Four of these guide a 5 kg fan tray into its chassis, two on each end, which makes 16,000 a year. The part sits on a flat 1.2 mm steel end plate with two 3.2 mm blind rivets, 6.5 and 69 mm from its front end, whose domed heads are 6.2 mm wide and 1.1 high; the plate continues to 77.5 mm, where the rail must stop. The chassis track grips a strip 24 mm wide and 1.5 mm thick, centred on the rivet line, with its outer face 6.2 mm off the plate, and needs the space beneath the strip's edges free for 5 mm inwards. Entry is by feel, from the rear end. One rail may briefly carry the whole 49 N, and a jammed tray can load it with 250 N along its length.

The track wants a strip held clear of the plate, and a hat section gives that from one piece of sheet. Its crown lies on the end plate and its two wings form the 24 mm strip, with 4.7 mm free beneath them.

DC01 steel, 1.5 mm, suits a progressive die at 16,000 a year; the rails are then tumbled and zinc plated. The 0.8 mm inside radii leave 1.6 mm of flat web between bends.

The wings overhang the webs by 6 mm. With 49 N on one edge over 10 mm of length, the root sees 49 × 6 / 3.75 = 78 MPa, well under yield.

The channel is 9 mm wide inside, so the rivet heads sit in it, below the wings. Over the last 11.5 mm the nose narrows to 17.5 mm and gathers 3.25 mm of error on each side. Corners are rounded to 1 mm.

The part in FreeCAD (millimetres):

```python
"""Rail. A hat section that stands on its crown; the nose points to +y."""

import FreeCAD as App
import Part
from FreeCAD import Vector

RAIL_T, RAIL_R = 1.5, 0.8
RAIL_L, RAIL_W, RAIL_GAP = 77.5, 24, 9
RAIL_H = 6.2  # a thickness of flat between the bends
RAIL_TAPER, RAIL_NOSE, RAIL_CORNER = 11.5, 17.5, 1
RIVET_AT = (6.5, 69)
RIVET_HOLE = 3.4

inner, outer = RAIL_GAP / 2, RAIL_GAP / 2 + RAIL_T
half_section = [
    (outer, 0),
    (outer, RAIL_H - RAIL_T),
    (RAIL_W / 2, RAIL_H - RAIL_T),
    (RAIL_W / 2, RAIL_H),
    (inner, RAIL_H),
    (inner, RAIL_T),
]
section = [Vector(x, 0, z) for x, z in half_section]
section += [Vector(-x, 0, z) for x, z in reversed(half_section)]
rail = Part.Face(Part.makePolygon(section + section[:1])).extrude(Vector(0, RAIL_L, 0))

# the bends: inside radius, then outside radius
bends = [
    e for e in rail.Edges
    if e.BoundBox.YLength > 1 and abs(e.CenterOfMass.x) < outer + 0.1
    and 0.1 < e.CenterOfMass.z < RAIL_H - 0.1
]
rail = rail.makeFillet(RAIL_R, bends)
bends = [
    e for e in rail.Edges
    if e.BoundBox.YLength > 1 and abs(e.CenterOfMass.x) < outer + 0.1
    and not 0.1 < e.CenterOfMass.z < RAIL_H - 0.1
]
rail = rail.makeFillet(RAIL_R + RAIL_T, bends)

half = [(RAIL_W / 2, 0), (RAIL_W / 2, RAIL_L - RAIL_TAPER), (RAIL_NOSE / 2, RAIL_L)]
outline = [Vector(x, y, 0) for x, y in half]
outline += [Vector(-x, y, 0) for x, y in reversed(half)]
plan = Part.Face(Part.makePolygon(outline + outline[:1])).extrude(Vector(0, 0, RAIL_H))
plan = plan.makeFillet(RAIL_CORNER, [e for e in plan.Edges if e.BoundBox.ZLength > 1])

rivets = [Part.makeCylinder(RIVET_HOLE / 2, RAIL_T, Vector(0, y, 0)) for y in RIVET_AT]
result = rail.common(plan).cut(rivets)
Part.show(result)
```
